The differential bar of a rover consists of two equal plates, 12 mm apart, that swing together about an upright pin. It makes the left and right suspension move oppositely. Design the plate; 4 a year.

From the pin's centre:
- Pivot bush, 23 mm outside, pressed into each plate.
- Link joints between the plates at 278 mm to either side, on M8 bolts.
- Spacer blocks between the plates at ±143 mm, each held by two M5 screws 28 mm apart across the bar.
- Rubber buffers, 30 mm across, also at ±143 mm. Their faces stand 42 mm either side of the bar's centreline at rest. They stop the bar at 7.1° of swing and should be met squarely.

In a landing each plate gets 1,425 N at both ends, in its own plane and in the same direction, across the bar. Mud splashes it. Keep it light.

1,425 N at 278 mm bends the plate by 396 N m at the pivot, exactly where the bush hole weakens it. With 56 mm of width, 5 mm of thickness and a 23 mm hole, the stress is 163 MPa. 6061-T6 yields at 276. A 3 mm plate would reach 272, so 5 mm it is.

The bending falls toward the ends, and so does the width: from 56 mm, held to about 114 mm out, down to 24 mm round the link bolts. The flanks taper at 7.1°, the angle of full swing, so they stand parallel to the buffers when they arrive.

Round holes of 24, 26 and 16 mm at 55, 95 and 185 mm take out weight. The sections through them stay below the stress at the pivot.

The laser cuts the outline. The bush seat is reamed, and the 8.1 and 5.1 mm bolt holes are drilled in a jig, so the two plates line up.

CAD program (CadQuery, mm):

```python
"""Cross bar. One of the two skins."""

from math import cos, hypot, radians, sin
import cadquery as cq

BOTH = (-1, 1)
RAIL = 20
HALF = RAIL / 2
FRONT_X = -75
SIDE_RAIL = 430
CAGE_FRONT = FRONT_X + HALF
FRAME_REAR = CAGE_FRONT + SIDE_RAIL
CROSS_X = (75, 165, FRAME_REAR - HALF)
LEVER = 100
LEVER_Y = 297
LEVER_R = 12
LINK_M = 8
ROD_END_BALL = 12
LINK_WASHER = 1.6
LINK_Y = LEVER_Y - LINK_WASHER - ROD_END_BALL / 2
BAR_X, BAR_Y, BAR_T, BAR_HALF = (CROSS_X[0] + CROSS_X[1]) / 2, 278, 5, 28
BAR_BOX = (120, 50, 320)
BAR_BOX_WALL = 3
BAR_BUSH = (20, 23, 11.5)
ROCK = 20
BUFFER_L = 15
BUFFER_Y = 143
LEAD_IN = 0.3

LINK_HOLE = LINK_M + 0.1
LINK = hypot(BAR_X, LINK_Y - BAR_Y)


def link_gap(rock, swing):
    """How much too long a link is, with its lever and the bar's end turned forward by these angles."""
    lever = cq.Vector(-LEVER * sin(rock), LINK_Y, LEVER * (1 - cos(rock)))
    return LINK - (cq.Vector(BAR_X - BAR_Y * sin(swing), BAR_Y * cos(swing), 0) - lever).Length


def root(f, low, high):
    for _ in range(40):
        middle = (low + high) / 2
        low, high = (middle, high) if f(low) * f(middle) > 0 else (low, middle)
    return low


BAR_SWING = root(lambda a: link_gap(radians(ROCK), a), 0, 0.3)
BUFFER_X = BAR_BOX[0] / 2 - BAR_BOX_WALL - BUFFER_L
BAR_BLOCK_SCREWS = [(s * 14, BUFFER_Y) for s in BOTH]


def bar_blank():
    """Its flanks taper at the angle of full swing, so that they meet the buffers flat."""
    edge = [(half, (BUFFER_X - half * cos(BAR_SWING)) / sin(BAR_SWING)) for half in (BAR_HALF, LEVER_R)]
    edge = [(x, -y) for x, y in edge[::-1]] + edge
    ends = cq.Workplane("XY").slot2D(2 * BAR_Y + 2 * LEVER_R, 2 * LEVER_R, 90).extrude(BAR_T)
    return (
        cq.Workplane("XY")
        .polyline(edge + [(-x, -y) for x, y in edge])
        .close()
        .extrude(BAR_T)
        .union(ends)
    )


part = bar_blank().faces(">Z").workplane(origin=(0, 0, BAR_T))
for y, d in ((55, 24), (95, 26), (185, 16)):
    part = part.pushPoints([(0, s * y) for s in BOTH]).hole(d)

part = (
    part.pushPoints([(0, 0)])
    .hole(BAR_BUSH[1])
    .pushPoints([(0, s * BAR_Y) for s in BOTH])
    .hole(LINK_HOLE)
    .pushPoints([(x, s * y) for x, y in BAR_BLOCK_SCREWS for s in BOTH])
    .hole(5.1)
)

# The bush's bore has a lead-in at each open end.
result = (
    part.faces("<Z or >Z")
    .edges(cq.selectors.BoxSelector((-12, -12, -1), (12, 12, BAR_T + 1), boundingbox=True))
    .chamfer(LEAD_IN)
)
```
